A transfer cart's 12 mm steel deck lies on rolled channels that run across the cart. Ribs in rows 260 apart support it between them. Design one rib.

- Channels: 160 high, 65 wide, web 8.5, pitch 583.3, upper flanges against the deck and all open to the rear.
- The rib runs from the inside of one channel's web to the back of the next one's.
- The channel's flange is tapered, 13 thick at its root, with a root radius of 10.
- The rib is joined to both channels and to the deck.
- Load: 49 kN spread over 1 m² of deck, anywhere.
- It may not reach below the channels.
- 660 a year.

One rib carries a strip 260 wide: 0.049 x 260 = 12.7 N/mm over 575. That is 12.7 x 575² / 8 = 0.53 kN m. A flat plate of 100 x 20 has 33 cm³, so it sees 16 MPa even without the deck's help.

The end inside the channel needs the shaping. The upper edge is cut back 15 deep over 58.5, which clears the flange by 2 below its thickest part and 2 beyond its edge. The corner is cut off by 15 to miss the root radius. The web there still gets a joint 70 high. The other end is square, as it meets a flat back.

Laser cutting from 20 mm S235 makes outline and cope in one pass, where sawn flat bar would need the notch cut afterwards.

The model, in CadQuery:

```python
"""Grid rib. X runs to the rear from the inside of a channel's web, Y up from the floor; the deck's underside is at Y = 508."""

import cadquery as cq

FLANGE_H = 20
RAIL = FLANGE_H  # off its track the cart stands on its wheels' flanges, which are so high
DECK_L = 3500
DECK_T = 12
DECK_PLATES = 3  # butt welded over cross beams and ground flush
TOP = RAIL + 500
UNDER = TOP - DECK_T
BAY = DECK_L / (2 * DECK_PLATES)
CROSS_W = 65
CROSS_T = 8.5
CROSS_FLANGE = 13  # the channel's tapered flanges are so thick at the root
RIB_T = 20
RIB_H = 100
COPE = 2
SNIPE = 15  # clears the channel's root radius of 10


def coped_top(length):
    """The top edge of a rib that starts inside a cross beam and passes under its flange."""
    toe, high = CROSS_W - CROSS_T + COPE, UNDER - CROSS_FLANGE - COPE
    return [(length, UNDER), (toe, UNDER), (toe, high), (SNIPE, high), (0, high - SNIPE)]


BAY_L = BAY - CROSS_T
length = BAY_L

result = (
    cq.Workplane("XY")
    .polyline([(0, UNDER - RIB_H), (length, UNDER - RIB_H), *coped_top(length)])
    .close()
    .extrude(RIB_T)
)
```
